- Covers the screws in the middle of a load plate, and comes off to reach them.
- Measured from the plate's centre: twelve screw recesses, 15 mm across, on a 318 mm circle; three M10 threads on a 314 mm circle; six M4 threads for this part on a 334 mm circle, first at 30°.
- A camera looks up through a 164 mm opening in the plate, which must stay clear.
- Around it lies a rubber mat, 3 mm thick, with a 355 mm hole. Nothing may stand above the mat, because shelves are set down on it.
- No load beyond a shelf frame resting on it.
- Indoor use; 2,000 pieces a year.

The mat sets both limits: 3 mm of thickness and a diameter under 355 mm. I take 354. The outer edge of the M10 threads lies at radius 162 and that of the recesses at 166.5, so the disc hides them all and still has 10 mm of metal outside its own screws' centres.

It is a flat ring, so it is cut from 5052 sheet. The six M4 screws are countersunk to 9 mm at the surface. The cone is 2.25 mm deep and leaves 0.25 mm of straight hole below it.

The inner edge follows the 164 mm opening, with six notches 10 mm wide that reach 9 mm into the ring. Six radial grooves, 2 mm wide and 0.8 deep, run in line with the screws. The upper edges are broken by 0.4 mm, since hands and shelf frames touch them. The disc is powder coated. At about 0.07 mm a side, the coat would bring a 3 mm sheet to 3.14 mm, and the disc would stand 0.14 mm above the mat. So the sheet is 2.5 mm: coated, that is 2.64 mm, and the disc lies 0.36 mm below the mat's face.

The part in CadQuery (millimetres):

```python
"""Centre disc."""

import cadquery as cq

EDGE_BREAK = 0.4

DISC_T = 2.5  # about 2.64 when powder coated, which stays below the 3 mm mat
GROOVE_W = 2
GROOVE_DEPTH = 0.8
GROOVE_START = 30
EYE_NOTCH = (9, 10)
DISC_D = 354
EYE_D = 164
DISC_SCREWS = (334, 6)  # bolt circle diameter, count

screw_circle, count = DISC_SCREWS

disc = (
    cq.Workplane("XY")
    .circle(DISC_D / 2)
    .circle(EYE_D / 2)
    .extrude(DISC_T)
    .polarArray(EYE_D / 2, GROOVE_START, 360, count)
    .slot2D(2 * EYE_NOTCH[0], EYE_NOTCH[1])
    .cutThruAll()
    .faces(">Z")
    .edges()
    .chamfer(EDGE_BREAK)
)

flank = [(GROOVE_W / 2, DISC_T - GROOVE_DEPTH), (GROOVE_W / 2, DISC_T - EDGE_BREAK), (GROOVE_W / 2 + EDGE_BREAK, DISC_T)]
groove = (
    cq.Workplane("YZ", origin=(EYE_D / 4, 0, 0))
    .polyline(flank + [(-y, z) for y, z in flank[::-1]])
    .close()
    .extrude(DISC_D / 2)
)
for k in range(count):
    disc = disc.cut(groove.rotate((0, 0, 0), (0, 0, 1), GROOVE_START + 360 * k / count))

result = (
    disc.copyWorkplane(cq.Workplane("XY", origin=(0, 0, DISC_T)))
    .polarArray(screw_circle / 2, GROOVE_START, 360, count)
    .cskHole(4.5, 9, 90)
)
```
